- One half of a small spring hinge between two 1 mm detector boards that fold face to face, 2.6 apart, on a satellite.
- Datum: hinge axis along x; y onto the board, z toward the folding side. The board lies from z -2.3 to -1.3 and begins at y 2.
- Board holes: 3.2 mm at x ±3, y 8.5, for M2 screws from above. At most 12.5 mm of width is free.
- The other half has a knuckle 3 wide and 3.2 across, centred at x 0, and a plate that meets this one at y 0 as the open stop.
- Pin: 1.6 mm shoulder, M1.2 thread 2.4 long, put in from -x. It also carries the spring outside the hinge.
- Landing: about 0.35 Nm. Opens once in vacuum, some 30 times on the ground.
- Twelve a year.

Landing at the stop sizes this part. The plate lies behind the board, 12 x 11.5 mm and 1.2 mm thick. Its weakest place is beside the slot for the knuckle, where 8.8 mm remain: 6 x 350 / (8.8 x 1.2²) = 166 MPa. 7075 carries that with room for a harder landing than estimated. It is milled, then hard anodised against wear.

Two lugs, 2.4 mm wide and 3.2 mm apart, rise past the board's edge to the axis and leave 0.1 mm on each side of the knuckle. The lug at -x is reamed to 1.63 mm with a lead-in. The one at +x is tapped M1.2, so the pin's shoulder seats on it and needs no nut or clip.

Two 3 mm spigots fill the board's holes and locate the fork. They are 0.9 mm high, so the screws clamp the board, and the M2 threads run through spigot and plate, 2.1 mm in all.

The part in OpenSCAD (millimetres):

```openscad
// Left leaf fork. The pins go in from the middle of the leaf, so each fold has a fork of either hand.

$fn = 96;

LEAF_T = 1;
LEAF_HINGE = [12, 11.5];
LEAF_SCREWS = [[-3, 8.5], [3, 8.5]];
LEAF_R = 1.5;
STACK_GAP = 2.6;
PLATE = 1.2;
KNUCKLE_R = 1.6;
NOTCH_R = 0.75;
FORK_LUGS = [[-4, -1.6], [1.6, 4]];
FOLD_PIN = [1.6, 18, 1.2, 2.4];
SEAT_PLAY = 0.03;
LEAD_IN = 0.3;
SPIGOT = 3;
SPIGOT_SHORT = 0.1;
TAP = 2;

foot = -STACK_GAP / 2 - LEAF_T - PLATE;
depth = KNUCKLE_R + 0.1 + NOTCH_R;
eps = 0.01;

// Round-topped lugs about the X axis, standing on the height foot on their +Y half only.
module lugs(spans, r, foot) {
    for (s = spans)
        translate([s[0], 0, 0])
            rotate([90, 0, 90])
                linear_extrude(s[1] - s[0]) {
                    circle(r);
                    translate([0, foot]) square([r, -foot]);
                }
}

// A bore along X.
module bore(x0, x1, d) {
    translate([x0 - eps, 0, 0])
        rotate([0, 90, 0])
            cylinder(d = d, h = x1 - x0 + 2 * eps);
}

// A reamed bore along X, with a lead-in at x1.
module pin_bore(x0, x1, d) {
    bore(x0, x1, d);
    translate([x1 - LEAD_IN, 0, 0])
        rotate([0, 90, 0])
            cylinder(d1 = d, d2 = d + 2 * (LEAD_IN + eps), h = LEAD_IN + eps);
}

// For a shoulder screw: the far lug is tapped, and the near one reamed in line with it.
module pin_seat(spans, pin) {
    bore(spans[0][0], spans[0][1], pin[2]);
    pin_bore(spans[1][0], spans[1][1], pin[0] + SEAT_PLAY);
}

module leaf_plate() {
    hull() {
        translate([-LEAF_HINGE[0] / 2, 0])
            square([LEAF_HINGE[0], LEAF_HINGE[1] - LEAF_R]);
        for (x = [-1, 1])
            translate([x * (LEAF_HINGE[0] / 2 - LEAF_R), LEAF_HINGE[1] - LEAF_R])
                circle(LEAF_R);
    }
}

// The fork's slot lets the tongue in.
module slot() {
    x0 = FORK_LUGS[0][1];
    x1 = FORK_LUGS[1][0];
    hull() {
        translate([x0, -2]) square([x1 - x0, 2 + depth - NOTCH_R]);
        for (x = [x0 + NOTCH_R, x1 - NOTCH_R])
            translate([x, depth - NOTCH_R]) circle(NOTCH_R);
    }
}

// A plate behind the board, with lugs that rise through the gap. Two halves butt at Y = 0: the open stop.
module leaf_fork() {
    difference() {
        union() {
            translate([0, 0, foot])
                linear_extrude(PLATE)
                    difference() {
                        leaf_plate();
                        slot();
                    }
            // Spigots for the board, tapped M2 through them and the plate below.
            for (p = LEAF_SCREWS)
                translate([p[0], p[1], foot])
                    cylinder(d = SPIGOT, h = PLATE + LEAF_T - SPIGOT_SHORT);
            lugs(FORK_LUGS, KNUCKLE_R, foot);
        }
        for (p = LEAF_SCREWS)
            translate([p[0], p[1], foot - eps])
                cylinder(d = TAP, h = PLATE + LEAF_T + eps);
        pin_seat(FORK_LUGS, FOLD_PIN);
    }
}

mirror([1, 0, 0]) leaf_fork();
```
